A steering post of 29.98 mm diameter turns in a steel head tube of 74 mm outside diameter. The upper ball bearing (6206, inner ring 30 mm bore and 40 mm across its shoulder) lies flush with the tube's top. Above it a 20 mm thick steel cam turns with the post, and an M12 inductive sensor reads the cam's rim at mid-thickness. We need the piece that carries the cam above the bearing. It must keep the head tube at least 20 mm from the sensor's barrel, and pass about 10 kN from the post's nut to the inner ring without touching the bearing's seal. Indoor use, 300 a year.

Height is the real choice. The sensor's axis runs 10 mm above the cam's underside and its barrel has a 6 mm radius. A 22 mm spacer therefore leaves 22 + 10 - 6 = 26 mm between barrel and head tube, where 20 is asked.

The ring is 38 mm outside, inside the inner ring's 40 mm shoulder, so it presses on the ring alone and stays off the seal. The 31 mm bore slips over the post with 1 mm to spare. The post needs no guidance from it.

The chamfered ends of the 3.5 mm wall leave 271 mm², so 10 kN gives 37 MPa. S235 tube is enough. It is faced to length on a lathe, because square ends keep the nut from bending the post, and then zinc plated.

The part in CadQuery (millimetres):

```python
"""Disc spacer."""

import cadquery as cq

DISC_LIFT = 22

spacer = (
    cq.Workplane("XY")
    .circle(38 / 2)
    .circle(31 / 2)
    .extrude(DISC_LIFT)
    .edges("%CIRCLE")
    .chamfer(0.5)
)

result = spacer
```
